Inside each antenna module a circuit board stands off from an aluminium back sheet. I'm after the post between them: two per board and two boards per robot, which makes 600 a year.

From the sheet's inner face to the board's rear face is 90.48 mm. Both have plain holes for M4, in line, and the posts stand 220 apart. The board is a 13.56 MHz antenna, so the posts may not conduct. Board and camera weigh 0.16 kg, and dealers may hang another 2 kg there. The posts lie level, so all of that hangs sideways off their ends. Boards get replaced in the field.

Metal close behind the antenna would carry currents of its own and weaken the field, so the post is plastic. Acetal turns cleanly and holds a thread well enough for a board to be changed now and then.

It is a 12.7 mm rod cut to 90.48, with an M4 thread 12 deep in each end and 0.5 chamfers. Sheet and board are both held by screws from outside, so either comes off without the other.

Each post carries half of 2.16 kg, or 10.6 N, at its tip. Over 90.5 mm that is 0.96 N·m at the root, and about 5 MPa in the rod, against some 60 for acetal. The flat end also gives the joint a wide foot: its edge is 5.9 from the screw, which therefore sees only about 160 N more.

CAD program (FreeCAD, mm):

```python
"""Antenna post."""

import math
import FreeCAD as App
import Part
from FreeCAD import Vector

THIN = 1.52
BAR = 12.7
PITCH = {3: 0.5, 4: 0.7, 5: 0.8, 6: 1}
THREAD_DEPTH = 12
LEAD_IN = 0.5
ANTENNA_X = 92


def tan(angle):
    return math.tan(math.radians(angle))


def facing(point, way):
    """A place whose z points along way."""
    return App.Placement(point, App.Rotation(Vector(0, 0, 1), way))


def tapped(d, depth):
    """A blind thread from z = 0 down, with the drilled hole under it."""
    core, end = (d - PITCH[d]) / 2, depth + 3 * PITCH[d]
    tip = core * tan(31)
    thread = Part.makeCylinder(d / 2, depth, Vector(0, 0, -depth))
    drilled = Part.makeCylinder(core, end - depth, Vector(0, 0, -end))
    point = Part.makeCone(0, core, tip, Vector(0, 0, -end - tip))
    return thread.multiFuse([drilled, point])


UP = Vector(0, 0, 1)
DOWN = Vector(0, 0, -1)
d = BAR
length = ANTENNA_X - THIN
thread = 4

bar = Part.makeCylinder(d / 2, length)
bar = bar.makeChamfer(LEAD_IN, [e for e in bar.Edges if isinstance(e.Curve, Part.Circle)])
for place in (facing(Vector(0, 0, length), UP), facing(Vector(0, 0, 0), DOWN)):
    bar = bar.cut(tapped(thread, THREAD_DEPTH).transformed(place.toMatrix()))

result = bar
Part.show(result)
```
